Joins a griddle's hollow leg to its body. Datum: leg axis at the body's underside; z up.

- Leg shell: stainless, 41 mm outside, 39 mm bore, top edge at z = -2.
- Stud: M10, on the axis, from z = 14 to -71. It screws into a nut inside the body and carries the foot.
- Body: 1.2 mm floor flange. The side wall's outer face is 23.5 mm from the axis, and nothing may stand out past it. The bend between flange and wall has an outside radius of 2.4 mm.
- Load down: 800 N, when an uneven counter leaves the griddle on two legs.
- Load sideways: 160 N at the foot, up to 112 mm below the body.
- Wet and greasy.
- 8,000 a year.

At 8,000 a year, a round threaded piece belongs on a bar lathe, so I use free-cutting steel 11SMnPb30, zinc plated against the wet.

The rim does the main work. It is 2 mm thick and 47 mm across, so it reaches exactly to the side wall's outer face. It bears on the flange as far as the start of the bend, 23.5 - 2.4 = 21.1 mm from the axis. The leg's load then goes up through the bend into the wall and does not just bend the thin floor flange. The rim also covers the shell's top edge. Against the sideways pull it gives a lever of at least 21.1 mm, the least being toward the wall: 160 × 112 / 21.1 = 850 N of pull in the stud, small for M10.

Below the rim, the body is 39.08 mm in diameter before knurling, a press fit in the 39 mm shell. Its lower edge tapers by 0.5 mm over 1.5 mm to start it straight. The M10 thread runs through the full 12 mm.

The part in CadQuery (millimetres):

```python
"""Leg plug. z = 0 is its lower end; the body's underside, the brief's datum, is at z = 12."""

import cadquery as cq

HEAVY = 2
WIDTH = 610
TOP_HALF = WIDTH / 2 - HEAVY  # half the width of the plate
TOP_PLAY = 1.5  # the welded top drops over the body with this much room
HALF = TOP_HALF - TOP_PLAY
LEG_D = 41
LEG_X = 278
SHELL_WALL = 1
PLUG_RIM, PLUG_L, PLUG_D = 2, 12, LEG_D - 2 * SHELL_WALL + 0.08  # before it is knurled
RIM_D = 2 * (HALF - LEG_X)  # the plug's rim reaches under the side's wall, and takes its load
STUD_D = 10


def turned(*profile):
    """A solid of revolution about z, from (radius, z) points."""
    return cq.Workplane("XZ").polyline(profile).close().revolve(360, (0, 0, 0), (0, 1, 0))


r = PLUG_D / 2

result = turned(
    (STUD_D / 2, 0),
    (r - 0.5, 0),
    (r, 1.5),
    (r, PLUG_L - PLUG_RIM),
    (RIM_D / 2, PLUG_L - PLUG_RIM),
    (RIM_D / 2, PLUG_L),
    (STUD_D / 2, PLUG_L),
)
```
